An outboard's tiller is joined to its steering link by a bolted sleeve on which the link turns. This part closes the lower end of the sleeve and seats the joint on the tiller. Heights are from the tiller's top face.

- Sleeve: a knurled spigot, 13.04 mm across and 6 mm long, points down from a 19.94 mm shoulder at 6.5 mm.
- Link: a bush flange, 30 mm across, runs on this part at 6.5 mm.
- A 3/8 in bolt through the sleeve clamps everything to the tiller. The spigot must not touch the tiller.
- It must stay on the sleeve in transit, before the bolt is fitted.
- Load: 5.0 kN sideways from the link and a tipping moment of up to 142 Nm.
- Open to salt spray. Build rate: 2,000 a year.

This is a thick ring under a hard clamp, so I turn it from 17-4PH, which is strong and resists salt.

It is 6.5 mm high and the spigot is 6 mm long, so the spigot ends 0.5 mm above the tiller. The bolt's whole clamp force then passes through the keeper's foot. That foot is 25 mm across with a 13 mm bore, giving about 358 mm² of seat.

The top widens to 32 mm, so the 30 mm bush flange is supported right to its edge. The rim is 2 mm thick, and a cone carries its load down to the foot.

The 13 mm bore is 0.04 mm smaller than the knurl. This press fit only has to hold the parts together until the bolt clamps them. A small lead-in at the top starts the spigot straight.

CAD program (OpenSCAD, mm):

```openscad
// Sleeve keeper.

$fn = 96;

keeper_d = 32;
keeper_foot = 25;
keeper_t = 6.5;
keeper_rim = 2;
keeper_bore = 13;

// A body of revolution about z, from [diameter, z] points.
module turned(profile) {
    rotate_extrude()
        polygon([for (p = profile) [p[0] / 2, p[1]]]);
}

turned([
    [keeper_bore, 0],
    [keeper_foot, 0],
    [keeper_d, keeper_t - keeper_rim],
    [keeper_d, keeper_t],
    [keeper_bore + 0.6, keeper_t],
    [keeper_bore, keeper_t - 0.3]
]);
```
